A removable cover for a sealed electronics box that also carries the plug connection to a motor. Measure from the centre of the box's rim.
- Rim: ±70 × ±40, with 8 mm corner radii. The cover should not stand out past it.
- Four collars with M4 threads at ±62 × ±32, which the cover lands on.
- A foam seal round the edge pushes up with about 0.4 N per mm. Bowing should stay under 0.3 mm, so that the seal keeps its squeeze.
- Panel socket at (14, 12): M16 thread, 20 mm flange on top, nut 19 across flats below.
- Someone pulls the plug by hand.
- Salt spray, under a hood.
- 60 a year, no tooling.

The seal sets the stiffness. Along the 124 mm between screws, half the cover's width in 3.42 mm aluminium has about 130 mm⁴. Under 0.4 N/mm it bows 5 × 0.4 × 124⁴ / (384 × 70,000 × 130), or 0.13 mm, less than half of what is allowed. A flat plate is therefore enough, with no folds or ribs to get in the way of the seal.

It is 5052-H32, laser-cut and anodised against the salt. The outline is 139 × 79 mm, half a millimetre inside the rim all round, so a slightly shifted cover still doesn't catch. The screw holes are 4.5 mm.

The socket sits in a plain 16.2 mm hole, clamped between its flange and nut. Metal suits it better than printed plastic here, because the nut stays tight and the plate doesn't creep when the plug is pulled.

The part in CadQuery (millimetres):

```python
"""Box lid. The centre of the box's rim lies at (0, 112) here, and the lid's underside at z = 0."""

import cadquery as cq

SHEET = 3.42
CLEAR = {3: 3.4, 4: 4.5, 5: 5.5, 6: 6.6}  # ISO 273 medium
PORT_HOLE = 16.2
BOX_X = 66
BOX_FRONT = 76
BOX_BACK = 148
BOX_RIM = 4
LID_SCREWS = [(s * (BOX_X - BOX_RIM), y) for s in (-1, 1) for y in (BOX_FRONT + BOX_RIM, BOX_BACK - BOX_RIM)]
MOTOR_SOCKET = (14, 124)

grow = BOX_RIM - 0.5

lid = (
    cq.Workplane("XY")
    .moveTo(0, (BOX_FRONT + BOX_BACK) / 2)
    .rect(2 * (BOX_X + grow), BOX_BACK - BOX_FRONT + 2 * grow)
    .extrude(SHEET)
    .edges("|Z")
    .fillet(4 + grow)
    .faces(">Z")
    .workplane(origin=(0, 0, 0))
    .pushPoints(LID_SCREWS)
    .hole(CLEAR[4])
    .pushPoints([MOTOR_SOCKET])
    .hole(PORT_HOLE)
)

result = lid
```
